The neck of a robot's welding torch carries 250 A, the shielding gas and the wire's liner from the torch body to the nozzle. Put the datum on the torch's axis, with x forward.

At the back, the neck sits in a round socket, 14.15 mm wide, that opens at x = 8 and ends at x = −4 on a shoulder with an 8 mm hole. A union nut and its insulating sleeve reach to x = 27. The sleeve is pushed forward along the neck to free the nut, so the neck must run straight for at least 60 mm beyond it.

The front end lies at x = 177, 24 mm below the axis, and points 22° down. A nozzle with an M14 × 1 thread screws on there, and a contact-tip holder, made to suit, sits 12 mm deep inside. The liner is 4 mm thick and must slide in from behind; the gas flows round it. The arc heats the front. We need 800 a year.

Socket and nozzle both suit a 14 mm tube, so the neck is one bent length of it, in copper for current and heat.

The wall is 2.5 mm. That gives π/4 × (14² − 9²) = 90 mm², or 2.8 A/mm². Over 0.2 m the resistance is about 0.04 mΩ, so the current adds only 2.4 W to the arc's heat. The 9 mm bore leaves 51 mm² round the liner for the gas.

The straight part runs from the socket's floor at x = −4 to x = 98, which gives the sleeve 71 mm to slide. Then comes a single bend of 22° on a 100 mm radius, and 45 mm of straight tube to the nozzle. The large radius lets the liner and wire pass with little drag, and it stretches the outer wall by only 7 %. The front end is straight so that the nozzle's thread can be cut on it.

The model, in build123d:

```python
"""Torch neck; y points up."""

from build123d import *

NECK_D, NECK_WALL, NECK_BEND, NECK_R, NECK_LEGS = 14, 2.5, 22, 100, (98, 45)  # 90 mm2 of copper
NECK_SUNK = 4
EAST = Plane.YZ


def along_neck(d, hole, start=0, beyond=0):
    with BuildPart() as tube:
        with BuildLine():
            first = Line((start, 0), (NECK_LEGS[0], 0))
            bend = JernArc(first @ 1, first % 1, NECK_R, -NECK_BEND)
            PolarLine(bend @ 1, NECK_LEGS[1] + beyond, -NECK_BEND)
        with BuildSketch(EAST.offset(start)):
            Circle(d / 2)
            Circle(hole / 2, mode=Mode.SUBTRACT)
        sweep()
    return tube.part


with BuildPart() as neck:
    add(along_neck(NECK_D, NECK_D - 2 * NECK_WALL, -NECK_SUNK))

result = neck.part
```
